This pad carries the left half of a back-support vest: it runs from the loins up over the shoulder, with a wing under the arm. Measure from a point on the spine, x to the wearer's left and y up. A 25 mm strap pulling up to 200 N slides along a line through (47, 104) that leans outward by 15 degrees; its lock sits 416 mm up that line, and a cover 42 mm wide is sewn over it on the shoulder. A 25 mm girth strap runs outward at y = -12 to a lock at x = 150, 32 mm wide, and a webbing bridge about 53 mm long stands across it at x = 210. The right-hand pad mirrors this one; their cut edges stay at least 9 mm apart, and a patch across the spine joins them. It is worn all day in warm halls and washed at 30 °C; 3,000 are needed a year.

The pad has to spread a strap's pressure, breathe, and follow shoulder and ribs, though it is cut flat. I take 5 mm laminate, face cloth on open spacer knit, and cut it in one piece with a steel-rule die, so that no seam crosses the shoulder. The flat pattern is about 229 × 593 mm.

The shoulder arm follows the line of pull. It tapers from about 60 mm to 50 mm at the end, which leaves over 4 mm beside the 42 mm cover and is twice the strap's width. It ends 38 mm past the lock's seat, so that the lock rests on padding. The wing is 55 to 58 mm high, to take the bridge across it, and ends at x = 233, just past the bridge.

The cloth curves only about straight folds: seven over the shoulder, 170 degrees in all, and three round the ribs, 81 degrees. Large radii in the inner corners keep the edge easy to bind.

The part in FreeCAD (millimetres):

```python
"""Left back pad, as worn.

The flat pattern is measured from the brief's point on the spine, but its x runs to the wearer's right, so this pad lies at negative x.
The solid has x to the wearer's left, y to his rear and z up, with that point at (0, 122, 300).
"""

import math
import FreeCAD as App
import Part
from FreeCAD import Vector

PAD_T = 5  # face cloth laminated on the roll to an open 3D spacer knit, and cut as one
BACK_SEAT = (0, 122, 300, 180, 13, 0)
LINE_FOOT, LINE_HEADING = (-47, 104), 105  # the line of pull: the 200 N strap, its cover and its lock lie on it
PAD_END, PAD_HALF = 454, 25


def on_line(along, outward=0):
    """A point of the back pattern, measured on the line of pull."""
    c, s = math.cos(math.radians(LINE_HEADING)), math.sin(math.radians(LINE_HEADING))
    return LINE_FOOT[0] + along * c - outward * s, LINE_FOOT[1] + along * s + outward * c


BACK_OUTLINE = [(-4, -50, 12), (-8, 40, 200), (*on_line(140, -29), 300), (*on_line(PAD_END, -PAD_HALF), 22), (*on_line(PAD_END, PAD_HALF), 22),
                (*on_line(160, 31), 250), (-96, 115, 200), (-96, 10, 52), (-236, 20, 16), (-228, -39, 14), (-110, -42, 200)]
BACK_FOLDS = [
    [(-54, 112, 90, 23, 135), (*on_line(212), 95, 39, 40), (*on_line(248), 105, 20, 75), (*on_line(283), 109, 17, 90),
     (*on_line(318), 107, 23, 65), (*on_line(352), 104, 28, 50), (*on_line(384), 105, 20, 60)],  # up over the shoulder
    [(-119, -5, 194, 36, 30), (-148, 0, 187, 25, 55), (-178, 0, 183, 20, 50)]]  # the wing under the arm


def heading(degrees):
    return Vector(math.cos(math.radians(degrees)), math.sin(math.radians(degrees)), 0)


def point_on(edge, share):
    """The point at a share of an edge's parameter range."""
    return edge.valueAt(edge.FirstParameter + share * (edge.LastParameter - edge.FirstParameter))


def raised(plane, height):
    """The matrix that lays the pattern on a plane, at a height over it."""
    return (plane * App.Placement(Vector(0, 0, height), App.Rotation())).toMatrix()


def wall(low, high):
    """The cut edge of the cloth between its two rims."""
    if low.BoundBox.XLength < 1e-4 and high.BoundBox.XLength < 1e-4:
        # square to x, the wall runs on in one plane from the seat into the first fold
        return Part.Face(Part.Wire([low, Part.LineSegment(point_on(low, 1), point_on(high, 1)).toShape(),
                                    high, Part.LineSegment(point_on(high, 0), point_on(low, 0)).toShape()]))
    return Part.makeRuledSurface(low, high)


class Fold:
    """Cloth that lies in the plane `before` rolls about an axis. start, way and width give the rolled strip in the pattern."""

    def __init__(self, before, centre, way, angle):
        self.before, self.centre, self.way, self.angle = before, centre, way, angle
        self.start = Vector(centre.x, centre.y, 0)
        self.width = abs(centre.z * math.radians(angle))
        self.after = self.plane(self.width)

    def depth(self, point):
        return (point - self.start).dot(self.way)

    def plane(self, depth):
        """The pattern's plane where it touches the roll, that far into the fold."""
        turn = App.Rotation(Vector(-self.way.y, self.way.x, 0), self.angle * depth / self.width)
        return self.before * App.Placement(Vector(0, 0, 0), turn, self.centre) * App.Placement(self.way * -depth, App.Rotation())

    def divide(self, face, depth):
        """The parts of a pattern before and beyond a line that far into the fold."""
        beyond = Part.makeBox(1000, 2000, 2, Vector(0, -1000, -1))
        turn = App.Rotation(Vector(0, 0, 1), math.degrees(math.atan2(self.way.y, self.way.x)))
        beyond.Placement = App.Placement(self.start + self.way * depth, turn) * beyond.Placement
        return face.cut(beyond).Faces, face.common(beyond).Faces


class Drape:
    """A surface that unrolls: a flat seat, and arms of folds that lead away from it."""

    def __init__(self, seat, arms):
        self.seat, self.arms = seat, arms

    def patches(self, pattern):
        """The pattern in flat and rolled patches, each with its plane or its fold."""
        rest, out = [pattern], []
        for arm in self.arms:
            parts = [arm[0].divide(face, 0) for face in rest]
            rest, ahead = [f for near, _ in parts for f in near], [f for _, far in parts for f in far]
            for last, fold in zip([None, *arm], arm):
                corners = [fold.depth(v.Point) for face in ahead for v in face.Vertexes]
                corners = {round(d, 6): d for d in corners if 0.01 < d < fold.width - 0.01}
                for depth in sorted({0, fold.width, *corners.values()})[last is None:]:
                    parts = [fold.divide(face, depth) for face in ahead]
                    out += [(f, fold if depth else fold.before) for near, _ in parts for f in near]
                    ahead = [f for _, far in parts for f in far]
            out += [(face, arm[-1].after) for face in ahead]
        return out + [(face, self.seat) for face in rest]

    def ply(self, pattern, low, high):
        """The solid between two heights over the pattern."""
        patches, skin = self.patches(pattern), []
        middles = [point_on(edge, 0.5) for face, _ in patches for edge in face.Edges]
        for face, on in patches:
            rim = [edge for edge in face.Edges if sum((point_on(edge, 0.5) - m).Length < 1e-4 for m in middles) == 1]
            if isinstance(on, App.Placement):
                skin += [face.transformed(raised(on, h), True) for h in (low, high)]
                rails = [[edge.transformed(raised(on, h), True) for h in (low, high)] for edge in rim]
            else:
                rails = []
                for edge in rim:
                    count = 5 + round(abs(on.angle * (on.depth(point_on(edge, 1)) - on.depth(point_on(edge, 0))) / on.width) / 10)
                    points = sorted((point_on(edge, k / count) for k in range(count + 1)), key=on.depth)
                    depths = [on.depth(p) for p in points]
                    planes, shares = [on.plane(d) for d in depths], [(d - depths[0]) / (depths[-1] - depths[0]) for d in depths]
                    pair = []
                    for h in (low, high):
                        curve = Part.BSplineCurve()
                        curve.interpolate(Points=[plane.multVec(p + Vector(0, 0, h)) for plane, p in zip(planes, points)], Parameters=shares)
                        pair.append(curve.toShape())
                    rails.append(pair)
                skin += [Part.makeRuledSurface(*pair) for pair in zip(*rails)]
            skin += [wall(*pair) for pair in rails]
        sewn = Part.makeCompound(skin)
        sewn.sewShape(1e-5)
        return Part.makeSolid(sewn.Shells[0].removeSplitter())


def panel(seat, arms):
    """The drape of a pad from its seat and its rows of folds."""
    x, y, z, yaw, pitch, roll = seat
    turn = App.Rotation(Vector(0, 0, 1), yaw) * App.Rotation(Vector(1, 0, 0), 90 + pitch) * App.Rotation(Vector(0, 0, 1), roll)
    base, folded = App.Placement(Vector(x, y, z), turn), []
    for rows in arms:
        plane, arm = base, []
        for u, v, across, angle, radius in rows:
            way = heading(across)
            centre = Vector(u, v, -math.copysign(radius, angle)) - way * (abs(math.radians(angle)) * radius / 2)
            arm.append(Fold(plane, centre, way, angle))
            plane = arm[-1].after
        folded.append(arm)
    return Drape(base, folded)


def pattern(corners):
    """A flat pattern from its corners and their radii."""
    points = [Vector(x, y, 0) for x, y, _ in corners]
    arcs = []
    for i, (_, _, radius) in enumerate(corners):
        corner = points[i]
        back = (points[i - 1] - corner).normalize()
        on = (points[(i + 1) % len(points)] - corner).normalize()
        half = back.getAngle(on) / 2
        middle = (back + on).normalize()
        reach = radius / math.tan(half)
        arcs.append((corner + back * reach, corner + middle * (radius / math.sin(half) - radius), corner + on * reach))
    edges = []
    for i, arc in enumerate(arcs):
        edges += [Part.LineSegment(arcs[i - 1][2], arc[0]).toShape(), Part.Arc(*arc).toShape()]
    return Part.Face(Part.Wire(edges))


BACK = panel(BACK_SEAT, BACK_FOLDS)
outline = pattern(BACK_OUTLINE)
low = 0
thickness = PAD_T

piece = BACK.ply(outline, low, low + thickness)

result = piece
Part.show(result)
```
